This part seals the top of a rectangular steel tube, 107.95 x 152.4 mm outside with 2 mm walls, against rain and dust on an outdoor vehicle from -20 to 45 °C. A removable sheet-metal cap lies 4 mm above the tube's edge when its side screws are in, its flanges stand 0.5 mm off the tube all round, and an antenna nut under its middle must stay free; the maker needs 100 a year.

The cap is thin and is held only at its sides, so the seal must be soft. I use closed-cell EPDM foam, 6 mm thick, which the fixed 4 mm gap squeezes by a third. That takes up an uneven saw cut without bowing the cap.

The outside is 108.95 x 153.4 mm, the inside size of the cap, so its flanges centre the foam. The tube's edge is only 2 mm wide, but a strip that narrow would twist and hardly hold glue. I make the band 12.5 mm wide, most of it inward of the wall, and glue it to the cap. The opening of about 84 x 128 mm leaves the antenna nut free.

Laser cutting from sheet needs no die at this number.

The part in FreeCAD (millimetres):

```python
"""Cap gasket."""

import FreeCAD as App
import Part
from FreeCAD import Vector

RADIO_BOX_W = 107.95
RADIO_BOX_H = 152.4
TUBE_CORNER = 4
GASKET_T = 6
SLIP = 0.5


def rounded(length, width, radius, height):
    box = Part.makeBox(length, width, height, Vector(-length / 2, -width / 2, 0))
    corners = [e for e in box.Edges if abs(e.CenterOfMass.z - height / 2) < 1e-6]
    return box.makeFillet(radius, corners)


gasket = rounded(RADIO_BOX_W + 2 * SLIP, RADIO_BOX_H + 2 * SLIP, TUBE_CORNER, GASKET_T)
gasket = gasket.cut(rounded(RADIO_BOX_W - 4 * GASKET_T, RADIO_BOX_H - 4 * GASKET_T, TUBE_CORNER, GASKET_T))

result = gasket
Part.show(result)
```
